- Rear cover of the sensor turret on a delivery robot. It closes the back of a sheet mast against rain and is in plain view.
- Datum: robot's centre plane, the mast's flat rear face, height of the two fixing points. y runs rearward, z up.
- Mast: M4 nuts at x = ±82. Rivet heads stand 2 mm proud at x = ±29.
- Front cover, to be met flush at y = -18: a bar 222 wide with its top at z = 34, and on it a tower 122 wide at its foot, 129 at z = 66 and about 97 at its roof, z = 94.
- Lidar above: 92 across, centred at y = -53, underside at z = 93 there, rising 3° rearward.
- End caps meet the bar's open ends at x = ±111.
- Body skin behind: edge at y = 12, top at z = -37. A foam strip on that edge reaches forward to y = 9, from z = -38 down to -42. The open lid comes to y = 27.
- Outdoors, -20 to 45 °C, sun. 300 a year.

The cover has to match another cover's edge all round and stand off a mast, so it needs a true rim and pads inside. Formed sheet gives neither, and the piece is small enough for a modest mould. I mould it in white ASA, which stands sunlight, with a 3 mm wall.

It draws straight rearward. The bar's back is a quarter round of radius 27 above a flat, which leaves the tool by itself. The tower's sides close in by 1.5° and its roof falls 3° toward the rear, which also keeps it clear of the lidar and sheds water. Tower and bar blend with R5.

Two pads reach forward from the back wall to the mast at x = ±82, with 4.5 mm holes, so the M4 screws clamp solid plastic and don't bend the skin. The pads also hold the wall clear of the rivet heads. The lower edge ends about 2.5 mm below the top of the body skin behind it and laps the foam strip in the 3 mm gap by 1 mm, so one can't look in under it. Rain can still seep past, as 3 mm of foam in a 3 mm gap only touches the cover. Behind the cover the strip must be 4 mm thick, which squeezes it by 1 mm.

The model, in CadQuery:

```python
"""Turret rear, drawn in the robot's axes: the brief's datum lies at y = -187, z = 579. The hood is the arched body skin under the turret."""

import math
import cadquery as cq

SIDES = (-1, 1)  # right, left
CLEAR = {3: 3.4, 4: 4.5, 5: 5.5, 6: 6.6, 8: 9}  # ISO 273 clearance holes
HOOD_R, HOOD_CENTRE = 900, (-10, -342.5)  # the hood's arc in y, z
COVER_WALL = 3
COVER_FILLET = COVER_WALL / 2  # in the mouldings' inside corners
TURRET_Y, BAR_HALF, BAR_R, BAR_TOP = -205, 111, 27, 613
TOWER_HALF, TOWER_END, TOWER_WAIST, TOWER_TAPER = 64.5, -177, 645, 6
TOWER_BLEND = 5
LIDAR_AT = (0, -240, 672)
LIDAR_TILT = 3
BULK_Y = (-187, 448)
CAMERA_Z = 583


def sin(angle):
    return math.sin(math.radians(angle))


def cos(angle):
    return math.cos(math.radians(angle))


def tan(angle):
    return math.tan(math.radians(angle))


def hood_z(y):
    return HOOD_CENTRE[1] + math.sqrt(HOOD_R**2 - (y - HOOD_CENTRE[0]) ** 2)


TURRET_SCREWS = [(side * 82, CAMERA_Z - 4) for side in SIDES]
TOWER_PAST = TURRET_Y - 60


def tower_plan(inset, draft=0):
    """The tower's section at the waist, or drawn in by the draft."""
    end, past = TOWER_END - inset - draft, TOWER_PAST + draft
    wide = lambda y: TOWER_HALF - inset - (y - TURRET_Y) * tan(1.5) - draft / cos(1.5)
    corners = [(-wide(past), past), (wide(past), past), (wide(end), end), (-wide(end), end)]
    return cq.Sketch().polygon(corners + corners[:1]).vertices(">Y").fillet(24 - inset - draft)


def tower_form(inset=0):
    """The tower as a solid that runs on past the split."""
    waist = TOWER_WAIST - 0.25 * inset
    depth = waist - (CAMERA_Z - 10)
    plan = tower_plan(inset)
    foot = tower_plan(inset, depth * tan(TOWER_TAPER)).moved(cq.Location(cq.Vector(0, 0, -depth)))
    at_waist = cq.Workplane("XY", origin=(0, 0, waist))

    drop = 1 + inset
    ridge = (
        0,
        TURRET_Y + drop * sin(LIDAR_TILT),
        LIDAR_AT[2] - drop * cos(LIDAR_TILT) + (TURRET_Y - LIDAR_AT[1]) * tan(LIDAR_TILT),
    )
    roof = cq.Plane(origin=ridge, xDir=(1, 0, 0), normal=(0, sin(LIDAR_TILT), cos(LIDAR_TILT)))

    skin = lambda e: e.Center().y > TOWER_PAST + 20
    form = (
        at_waist.placeSketch(plan)
        .extrude(30, taper=30)
        .union(at_waist.placeSketch(plan, foot).loft())
        .cut(cq.Workplane(roof).rect(400, 400).extrude(100))
    )
    form = form.edges().filter(lambda e: skin(e) and abs(e.Center().z - waist) < 0.01).fillet(18 - inset)
    if inset:
        form = form.faces(">Z").edges().filter(skin).fillet(COVER_FILLET)
    return form


def turret_sill():
    return hood_z(TURRET_Y + BAR_R) - 2


def bar_form(inset=0):
    """The rear of the bar across the hood: the outer one ends at the bar's ends, the inner one runs on past them."""
    radius, axis_z = BAR_R - inset, BAR_TOP - BAR_R
    front, bottom = TURRET_Y - inset, turret_sill() - inset
    form = (
        cq.Workplane("YZ")
        .moveTo(front, bottom)
        .lineTo(TURRET_Y + radius, bottom)
        .lineTo(TURRET_Y + radius, axis_z)
        .threePointArc(
            (TURRET_Y + radius * cos(45), axis_z + radius * sin(45)),
            (front, axis_z + math.sqrt(radius**2 - inset**2)),
        )
        .close()
        .extrude(BAR_HALF + 20 + inset, both=True)
    )
    if not inset:
        plan = [
            (BAR_HALF, TURRET_Y),
            (BAR_HALF - 0.7, TURRET_Y + 40),
            (-BAR_HALF + 0.7, TURRET_Y + 40),
            (-BAR_HALF, TURRET_Y),
        ]
        form = form.intersect(cq.Workplane("XY").polyline(plan).close().extrude(700))
    return form


def turret_form(inset=0):
    """The rear half of the turret as a solid, with the tower blended into the bar."""

    def seam(edge):
        p = edge.positionAt(0.5)
        from_axis = math.hypot(p.y - TURRET_Y, p.z - (BAR_TOP - BAR_R))
        return abs(p.x) < TOWER_HALF + 5 and abs(from_axis - (BAR_R - inset)) < 0.01

    return bar_form(inset).union(tower_form(inset)).edges().filter(seam).fillet(TOWER_BLEND + inset)


def turret_bosses():
    """Two pads inside the rear half, which bear on the mast."""
    length = TURRET_Y + BAR_R - 1 - BULK_Y[0]
    return [
        cq.Solid.makeCone(4.5, 4.5 + length * tan(2), length, cq.Vector(x, BULK_Y[0], z), cq.Vector(0, 1, 0))
        for x, z in TURRET_SCREWS
    ]


turret = (
    turret_form()
    .cut(turret_form(COVER_WALL))
    .cut(cq.Workplane("XZ", origin=(0, TURRET_Y, 0)).rect(600, 2000).extrude(100))
)
for boss in turret_bosses():
    turret = turret.union(cq.Workplane(obj=boss))

wall_y = TURRET_Y + BAR_R - COVER_WALL
turret = turret.edges(
    cq.selectors.BoxSelector((-90, wall_y - 0.5, 570), (90, wall_y + 0.5, 590), boundingbox=True)
).fillet(COVER_FILLET / 2)
turret = turret.cut(
    cq.Workplane("XZ", origin=(0, BULK_Y[0] + 12, 0)).pushPoints(TURRET_SCREWS).circle(CLEAR[4] / 2).extrude(12)
)

result = turret
```
